A cast-iron rotary platter needs a wear-proof centre socket for Morse taper 2 shanks. The platter has a ground 27 mm H6 bore, 66 mm deep from its face, with a floor that is open in the middle by 20 mm. The taper's mouth, 17.78 mm across, must lie 2 mm below the face, and the taper narrows by 0.05 mm per millimetre. Shanks are knocked out upward through the open floor, and the socket must not come out with them. It has to run true with the platter's axis and survive years of shanks going in and out, with some coolant. Production is 1,500 a year.

Shanks would score soft iron, so the socket is a separate sleeve of 100Cr6, hardened to 60 HRC. It is 64 mm long, standing on the bore's floor and ending 2 mm below the platter's face. The taper runs right through, from 17.78 to 14.58 mm, so a drift can reach the shank.

Knocking out pushes the sleeve away from the floor, so only its grip holds it. The outside is ground to 27.035 mm, up to 0.035 mm larger than the bore, and grips along nearly the full length to keep the taper straight. A 2 mm lead at the lower end starts it squarely in the press.

It is turned with stock, hardened, then ground to remove the distortion. Pressing closes the taper slightly, so it is gauged afterwards.

CAD program (OpenSCAD, mm):

```openscad
// Taper sleeve. Grips over its whole length, so that the taper stays true, and stands on the floor of its seat.

$fn = 96;

EDGE = 0.5;
// ISO 296 Morse taper 2
MORSE_D = 17.78;
MORSE_TAPER = 0.05;
MORSE_L = 64;
SOCKET_D = 27;
SOCKET_GRIP = 0.035;
SOCKET_LEAD = 2;

// The point at a distance from p on the way to q.
function toward(p, q, distance) = p + distance * (q - p) / norm(q - p);

// A body of revolution about Z from [diameter, z] corners; a third number chamfers the corner.
module turned(corners) {
    n = len(corners);
    points = [for (c = corners) [c[0] / 2, c[1]]];
    rotate_extrude()
        polygon([
            for (i = [0 : n - 1])
                each len(corners[i]) == 3
                    ? [toward(points[i], points[(i + n - 1) % n], corners[i][2]),
                       toward(points[i], points[(i + 1) % n], corners[i][2])]
                    : [points[i]]
        ]);
}

d = SOCKET_D + SOCKET_GRIP;

turned([
    [MORSE_D - MORSE_TAPER * MORSE_L, 0],
    [d - 2 * EDGE, 0],
    [d, SOCKET_LEAD],
    [d, MORSE_L, EDGE],
    [MORSE_D, MORSE_L, EDGE]
]);
```
